Four TO-220 transistors share one aluminium cooler, but their metal tabs sit at different voltages, so something must insulate them from it and still pass their heat. Two conduct at a time, at about 0.65 W each. The tabs stand in a row at 15 mm pitch. Each is 10 mm wide and reaches from 2.8 mm above its screw hole to 12.8 mm below it, package included. M3 screws, each in an insulating bush that keeps it off the tab, pass through into the cooler, whose face is 60 mm long and runs from 22 mm above the hole line to 18 mm below. Each box takes one set, 150 sets a year.

One pad for all four replaces four loose ones that could slip or be left out. It is cut from 0.5 mm silicone sheet, soft enough to fill the small gaps under the tabs without grease.

At about 1 W/m·K, a tab area of 10 × 15.6 mm gives roughly 3 K/W through the sheet, so 0.65 W costs only 2 K.

The pad is 60 × 20 mm, as long as the cooler's face. It reaches 5 mm above the hole line and 15 mm below, which leaves at least 2.2 mm of insulation beyond every tab edge. The four holes are 3.2 mm: the screws pass, and little of the cooler is bared round them. The corners are rounded to 1 mm.

CAD program (OpenSCAD, mm):

```openscad
// Insulating pad.

$fn = 96;

SINK_L = 60;
DRIVER_PITCH = 15;
PAD_T = 0.5;
DRIVERS = [for (i = [0:3]) (i - 1.5) * DRIVER_PITCH];

module rounded_rectangle(l, w, r) {
    offset(r = r)
        square([l - 2 * r, w - 2 * r], center = true);
}

linear_extrude(height = PAD_T)
    difference() {
        translate([0, -5])
            rounded_rectangle(SINK_L, 20, 1);
        for (x = DRIVERS)
            translate([x, 0])
                circle(r = 1.6);
    }
```
